Please draw the weight that closes the top of a sliding trim block in a satellite. It should be as heavy as its place allows.

It lies on a flat seat 100 mm long (x) and 104 mm wide (y), made up of a core 72 mm wide and a 16 mm slab along each side. Datum: the middle of that seat. The slabs have M6 threads at x ±25, y ±44. An upright plate closes each end of the block at x ±50, and is held to your piece by M6 screws along x, at y ±27 and 8 mm above the seat. These are two of its six screws; both plates together weigh 2.1 kg.

A sheet-metal roof passes overhead and walls pass at the sides: keep everything, heads included, within 19 mm of the seat and 53 mm of the centreline. Launch: 20 g in any direction. Vacuum. Eight a year.

The seat gives the outline, 100 × 104 mm. A thickness of 19 mm (+0/−0.2) takes up all of the allowed height. In 304 stainless steel that makes about 1.49 kg; aluminium would give a third of it. A thickness of 16 mm would put the end plates' screws in the middle of the edge, but it would leave 3 mm of the height free and make the weight about 0.23 kg lighter.

It is milled from plate. Four M6 screws go down into the side slabs. Their heads sit in notches 15 mm wide and 10 mm deep, 4 mm below the surface. Each notch runs out to the nearest edge, so the cutter enters from the side, and 9 mm of steel stays under the head.

Each end has two M6 threads, 9 mm deep and 8 mm above the seat. At 20 g the weight and a third of the end plates pull with about 430 N, or 107 N for each of its four screws.

The part in build123d (millimetres):

```python
"""Top weight."""

from functools import cache
from math import radians, tan
from build123d import *

UP = (0, 0, 1)
ON_BASE = (Align.CENTER, Align.CENTER, Align.MIN)
SIDES = (-1, 1)


def four(a, b):
    return [(i * a, j * b) for i in SIDES for j in SIDES]


PITCH = {2.5: 0.45, 3: 0.5, 4: 0.7, 5: 0.8, 6: 1, 12: 1.25}
CLEAR = {2.5: 2.9, 3: 3.4, 4: 4.5, 5: 5.5, 6: 6.6}
DRILL_POINT = 140
BLOCK_W = 104
SLAB_T = 16  # the side slabs, which take the screws in their middle
WEIGHT_T = 19  # +0/-0.2: all the height that is allowed over the seat
CORE_L = 100
NOTCH_W = 15
NOTCH_DEPTH = 10
WEIGHT_THREAD = 9
WEIGHT_Y = (BLOCK_W - SLAB_T) / 2
TOP_SCREWS = four(25, WEIGHT_Y)
END_TOP_Y = 27
END_TOP_Z = 8  # where the end plates have their holes, above the seat


def facing(point, way):
    """The place of something whose +z looks along way."""
    return Plane(point, z_dir=way).location


def section(points):
    """Half the section of a round piece, as (radius, z), to be revolved about z."""
    with BuildSketch(Plane.XZ) as half:
        Polygon(*points, align=None)
    return half.sketch


@cache
def hole(d, depth, sink=0, point=False, core=None):
    """A hole from z = 0 down. sink: diameter of a 90 degree countersink; core: (diameter, depth) of the tap drill below a thread."""
    mouth = [(0, 0), (sink / 2, 0), (d / 2, (d - sink) / 2)] if sink else [(0, 0), (d / 2, 0)]
    last, deep = core or (d, depth)
    floor = [(d / 2, -depth)] + ([(last / 2, -depth), (last / 2, -deep)] if core else [])
    with BuildPart() as tool:
        revolve(section(mouth + floor + [(0, -deep - point * last / 2 / tan(radians(DRILL_POINT / 2)))]), Axis.Z)
    return tool.part


def tap_drill(d, pitch=None):
    return round(d - (pitch or PITCH[d]) + 0.001, 1 if d > 3 else 2)


def drilled_depth(d, thread, pitch=None):
    return thread + round(3 * (pitch or PITCH[d]) + 0.5)


def blind_thread(d, depth):
    return hole(d, depth, point=True, core=(tap_drill(d), drilled_depth(d, depth)))


def cut(tool, points, way=UP):
    """Sinks the tool at each point into the face that looks along way."""
    with Locations(*[facing(p, way) for p in points]):
        add(tool, mode=Mode.SUBTRACT)


def at_z(z, points, shift=0):
    return [(x + shift, y, z) for x, y in points]


def notches(plane, places):
    """Seats for sunk screw heads, open to the nearest edge. places: (x, y, direction of that edge)."""
    with BuildSketch(plane) as seats:
        for x, y, angle in places:
            with Locations(Pos(x, y) * Rot(0, 0, angle) * Pos(NOTCH_W / 2, 0)):
                SlotCenterToCenter(NOTCH_W, NOTCH_W)
    return seats.sketch


def top_notches():
    return notches(Plane.XY.offset(WEIGHT_T), [(x, y, 90 if y > 0 else -90) for x, y in TOP_SCREWS])


with BuildPart() as weight:
    Box(CORE_L, BLOCK_W, WEIGHT_T, align=ON_BASE)
    extrude(top_notches(), -NOTCH_DEPTH, mode=Mode.SUBTRACT)
    cut(hole(CLEAR[6], WEIGHT_T), at_z(WEIGHT_T, TOP_SCREWS))
    for s in SIDES:
        cut(blind_thread(6, WEIGHT_THREAD), [(s * CORE_L / 2, i * END_TOP_Y, END_TOP_Z) for i in SIDES], (s, 0, 0))

result = weight.part
```
